- Body of the quarter-turn shut-off in a dispenser's spout. Origin where the plug's axis, Z up, crosses the passage; X points to the outlet.
- Plug: PTFE, 3 mm cross hole, taper 1 in 5, 10 mm across at Z 5. It may sink 0.5 mm with wear; its collar is at Z 10.
- Under the plug: a 12 mm washer pulls up at Z -4.5, with a nut 12.7 mm across corners below.
- Lever finger: 5.6 mm wide, 6.1 to 8.25 mm from the axis, down to Z 7. It swings from 135° to 225° and needs a stop at each end, for 0.3 N m.
- Valve casing: PP shank, 10.8 mm, ending at X -14; permanent, tight joint. Its union nut ends at X -18.5.
- Discharge tube: 6 mm, from X 8; O-ring 6 x 1 at X 16.3; tapered ferrule from X 17, 7.8 mm at its nose, widening 1 in 3. An M12 x 1 nut from X 9.5 drives it 1 mm.
- 1.3 bar; water, ethanol; 10,000 a year.

The casing's shank is PP, so a PP body can be welded to it; PP also stands both liquids. The body is moulded with a core pin from each end, and the plug's cone is then bored, because it has to seal.

- **Weld socket:** 10.8 mm at the mouth to guide the shank, then 10.4 mm. The 0.4 mm overlap melts as the parts are spun, and a groove at the bottom catches the flash.
- **Cone:** it follows the plug's taper and runs on above Z 5. The top face is at Z 9.5, so the collar can sink 0.5 mm.
- **Finger groove:** a quarter turn, 3 mm deep, which leaves the same 0.5 mm under the finger. The finger's flat side meets its ends at a mean lever of 6.6 mm, so they take 300 / 6.6 = 45 N.
- **Tube end:** the 5.8 mm socket grips the tube. The O-ring's bore is 7.6 mm, which squeezes the cord by a fifth. The ferrule starts 2.4 mm from the seat's end wall, so it can advance 1 mm without crushing the ring.
- **Coring:** pockets from above and below thin the block.

The part in CadQuery (millimetres):

```python
"""Safety valve body. Origin where the plug's axis crosses the passage. stock: left in the plug's cone for boring."""

import cadquery as cq

DRAFT = 0.5
PORT_D = 12
SHANK_D = 10.8
WELD_H = 4
WELD_TIGHT, WELD_PILOT, TRAP_W, TRAP_H = 0.4, 0.7, 1, 0.8  # shear joint of the shank's spin weld, and its flash trap
PLUG_X, BLOCK_BACK, BLOCK_FRONT, BLOCK_W, BLOCK_H = 67, 18, 8, 17.5, 19
PLUG_D = 10
PLUG_BORE = 3
CONE_TOP = 5
CONE_SLOPE = 0.1
BARREL_END = -4.5
PLUG_SINK = 0.5
TUBE_RING_GAP = 0.8
FINGER_AT = 135
FINGER_W = 5.6
FINGER_H = 2.5
FINGER_IN = 6.1
FINGER_OUT = 8.3
NIPPLE_H = 12
FERRULE_X = 84
FERRULE_SLOPE = 1 / 6
FERRULE_DRAW = 1  # the tube nut drives the ferrule so far into its cone; the O-ring's seat is that much deeper
TUBE_D = 6
TUBE_RING_X = FERRULE_X - 0.7


def revolved(points):
    """An outline of (r, z) turned about Z."""
    return cq.Workplane("XZ").polyline(points).close().revolve(360, (0, 0, 0), (0, 1, 0))


def rounded(length, width):
    """A rectangle with rounded corners."""
    return cq.Sketch().rect(length, width).vertices().fillet(0.6)


def plug_r(z):
    """Radius of the safety valve's cone at height z."""
    return PLUG_D / 2 - (CONE_TOP - z) * CONE_SLOPE


stock = 0

top, side, nipple = BLOCK_H / 2, BLOCK_W / 2, BLOCK_FRONT + NIPPLE_H
weld, socket = WELD_H - BLOCK_BACK, TUBE_D / 2
pilot, melt_r = WELD_PILOT - BLOCK_BACK, (SHANK_D - WELD_TIGHT) / 2

body = (
    cq.Workplane("XZ", origin=(0, side, 0))
    .polyline([(-BLOCK_BACK, top), (-BLOCK_BACK, 3.5 - top), (2 - BLOCK_BACK, -top),
               (BLOCK_FRONT - 5.5, -top), (BLOCK_FRONT, 3.5 - top), (BLOCK_FRONT, top)])
    .close()
    .extrude(BLOCK_W)
)
half = (
    cq.Workplane("XY", origin=((BLOCK_FRONT - BLOCK_BACK) / 2, 0, 0))
    .placeSketch(rounded(BLOCK_BACK + BLOCK_FRONT, BLOCK_W))
    .extrude(top, taper=DRAFT)
)
body = body.intersect(half.union(half.mirror("XY")))
body = body.union(revolved([(0, -top), (BLOCK_FRONT - 0.2, -top), (BLOCK_FRONT - 0.1, 5 - top), (0, 5 - top)]))
body = body.union(
    revolved([(0, 0), (PORT_D / 2, 0), (PORT_D / 2, nipple - 0.6), (PORT_D / 2 - 0.6, nipple), (0, nipple)])
    .rotate((0, 0, 0), (0, 1, 0), 90)
)

# coring from above
body = body.cut(
    cq.Workplane("XY", origin=(6.3 - BLOCK_BACK, 0, top))
    .placeSketch(rounded(9, BLOCK_W - 3.6))
    .extrude(-2.5, taper=1)
)

# coring from below, round the passage and in the front corners
pocket = (
    cq.Workplane("XY", origin=(weld + 5, 0, -top))
    .placeSketch(rounded(6.4, BLOCK_W - 3.6))
    .extrude(BLOCK_H - 4.5, taper=1)
    .cut(revolved([(0, -top), (BLOCK_FRONT - 0.3, -top), (BLOCK_FRONT, top), (0, top)]))
)
passage = (
    cq.Workplane("YZ")
    .moveTo(-4, 0)
    .lineTo(-4.2, top)
    .lineTo(4.2, top)
    .lineTo(4, 0)
    .threePointArc((0, -4), (-4, 0))
    .close()
    .extrude(-BLOCK_BACK)
)
body = body.cut(pocket.cut(passage))
corner = revolved([(0, -top), (1.05, -top), (0.9, BLOCK_H - 5.5 - top), (0, BLOCK_H - 5.5 - top)])
for y in (-(BLOCK_W - 5) / 2, (BLOCK_W - 5) / 2):
    body = body.cut(corner.translate((BLOCK_FRONT - 2.3, y, 0)))

# the quarter turn of the lever's finger
finger = (
    cq.Sketch()
    .push([(side - FINGER_W / 2, side - FINGER_W / 2)])
    .rect(BLOCK_W, BLOCK_W)
    .reset()
    .circle(FINGER_OUT + 0.2, mode="i")
    .circle(FINGER_IN - 0.2, mode="s")
)
body = body.cut(
    cq.Workplane("XY", origin=(0, 0, top))
    .transformed(rotate=(0, 0, FINGER_AT))
    .placeSketch(finger)
    .extrude(-FINGER_H - PLUG_SINK, taper=DRAFT)
)

# Plug's cone and the recess of its nut; socket of the outlet casing, passage, tube socket, O-ring seat and the ferrule's cone
mouth = plug_r(CONE_TOP + 1) - stock
body = body.cut(
    revolved([(0, -top), (6.6, -top), (6.5, BARREL_END), (plug_r(BARREL_END) - stock, BARREL_END),
              (mouth, CONE_TOP + 1), (mouth + stock / 2, top), (0, top)])
)
ring, ring_r, cone = TUBE_RING_X - PLUG_X - 0.7 - FERRULE_DRAW, socket + TUBE_RING_GAP, FERRULE_X - PLUG_X - 0.5
body = body.cut(
    revolved([(0, -BLOCK_BACK), (SHANK_D / 2, -BLOCK_BACK), (SHANK_D / 2, pilot), (melt_r, pilot + 0.3),
              (melt_r, weld + TRAP_H), (melt_r - TRAP_W, weld + TRAP_H), (melt_r - TRAP_W, weld),
              (PLUG_BORE / 2 + 0.15, weld), (PLUG_BORE / 2, 0), (PLUG_BORE / 2 + 0.1, BLOCK_FRONT),
              (socket - 0.1, BLOCK_FRONT), (socket - 0.1, ring - 1), (socket + 0.1, ring), (ring_r, ring),
              (ring_r, cone), (ring_r + (nipple - cone) * FERRULE_SLOPE, nipple), (0, nipple)])
    .rotate((0, 0, 0), (0, 1, 0), 90)
)

result = body
```
